After a wire nipper has cut, the offcut (up to 2 g) must not fall. Each jaw carries a gripper for it; design the one on the rear jaw, 1,500 a year.

Out is measured from the jaw's pivot, back from the line where the cutting edges meet, height from the jaw's middle plane.
- Mounting face: 13.5 mm out, with a groove 3.15 mm wide and 0.05 mm deep at height +1.45 mm.
- One M2 screw in that groove, 4.6 mm back, with a 3.8 mm head.
- Cutting edge: height −4 mm, reaching 25.8 mm out. The blade slopes back above it at 55°.
- A matching gripper faces it on the other jaw.
- It must touch the wire before the edges do and yield as they close.
- Wire of 0.05 to 1 mm without adjustment, up to 2 mm with it.
- Grip about 1 N at most, 19.3 mm out; 120 cuts a minute, in oil and dust.

A gripper that touches first and then yields is a spring, and there is room for a thin one above the sloping blade. It is 0.15 mm strip of 420 stainless, cut flat, bent, and hardened.

The 3 mm foot lies in the groove, so one screw holds it without letting it turn. The strip stands 0.1 mm proud of the groove, and the screw's head clamps it. A web runs outward from the foot, and a 45° jog brings the tongue to the meeting line. At the jog the tongue leads the edge by 0.03 mm. From there it toes in by 1.2°, so the two tongues meet tip first and then lie flat. The tongue tapers to 0.8 mm at its tip, 24.7 mm out.

With 1 N at 19.3 mm out, plain bending at the foot gives 1 × 5.8 / (3 × 0.15² / 6) = 515 MPa. Twist adds to that, but hardened 420 has room for it. The slot in the foot lets the leaf slide back 0.55 mm for thicker wire. It ends inside the screw head's rim, so the rim presses on whole strip there.

The model, in build123d:

```python
"""Rear leaf."""

from math import radians, tan
from build123d import *

FRONT, REAR = -1, 1  # the side of the pivot on which a jaw's blade stands
SLOT_W = 7
JAW_T = SLOT_W - 0.1
CLEAR = 12  # well outside hub and arm
STEP_Y = 13.5  # face that carries the leaf
GUIDE_DEPTH = 0.05
SCREW_X, SCREW_Z = 4.6, 1.45
LEAF_T, LEAF_BEND_R = 0.15, 0.5
FOOT_Y = STEP_Y - GUIDE_DEPTH
FOOT_R, FOOT_SLOT_W = 1.5, 2.1
SET_BACK, SET_ON = 0.55, 0.2  # travel of a leaf under its screw; the slot ends inside the head's rim, where the foot bends
WEB_X, WEB_Y = 1.3, 15.1
JOG_ANGLE = 45  # brings the tongue over the cutting edge
TONGUE_LEAD, TONGUE_TOE = 0.03, 1.2  # ahead of the edge at the knee, and degrees toward the other tongue: the tongues meet tip first, then lie flat
KNEE_Y = WEB_Y + (WEB_X + TONGUE_LEAD) / tan(radians(JOG_ANGLE))
TONGUE_ROOT, TONGUE_HEEL, TONGUE_TIP = 17, 18.2, 24.7
TONGUE_Z, TONGUE_TIP_H = -1.6, 0.8


def leaf_corners():
    """Middle of the rear leaf's sheet, seen along the pivot: heel, foot, web, knee and tip."""
    web_x, knee_x = WEB_X + LEAF_T / 2, LEAF_T / 2 - TONGUE_LEAD
    return [Vector(SCREW_X + SET_ON + FOOT_R, -FOOT_Y - LEAF_T / 2), Vector(web_x, -FOOT_Y - LEAF_T / 2), Vector(web_x, -WEB_Y),
            Vector(knee_x, -KNEE_Y), Vector(knee_x - (TONGUE_TIP - KNEE_Y) * tan(radians(TONGUE_TOE)), -TONGUE_TIP)]


def tongue_outline():
    """Corners (y, z) of the tongue's gripping face."""
    return [(-TONGUE_ROOT, SCREW_Z + FOOT_R), (-TONGUE_TIP, TONGUE_Z + TONGUE_TIP_H), (-TONGUE_TIP, TONGUE_Z),
            (-TONGUE_HEEL, TONGUE_Z), (-TONGUE_ROOT, SCREW_Z - FOOT_R)]


side = REAR

heel_x = SCREW_X + SET_ON
with BuildPart() as leaf:
    with BuildSketch():
        with BuildLine():
            FilletPolyline(*leaf_corners(), radius=LEAF_BEND_R + LEAF_T / 2)
        trace(line_width=LEAF_T)
    extrude(amount=JAW_T / 2, both=True)
    with BuildSketch(Plane.YZ):
        Polygon((0, SCREW_Z + FOOT_R), *tongue_outline(), (0, SCREW_Z - FOOT_R), align=None)
    extrude(amount=CLEAR, both=True, mode=Mode.INTERSECT)
    with BuildSketch(Plane.XZ.offset(FOOT_Y)):  # round heel and slot
        with Locations((heel_x, SCREW_Z)):
            Rectangle(CLEAR, JAW_T, align=(Align.MIN, Align.CENTER))
            Circle(FOOT_R, mode=Mode.SUBTRACT)
        with Locations((heel_x - (SET_BACK + SET_ON) / 2, SCREW_Z)):
            SlotCenterToCenter(SET_BACK + SET_ON, FOOT_SLOT_W)
    extrude(amount=LEAF_T, mode=Mode.SUBTRACT)
    if side == FRONT:
        mirror(about=Plane.YZ, mode=Mode.REPLACE)

result = leaf.part
```
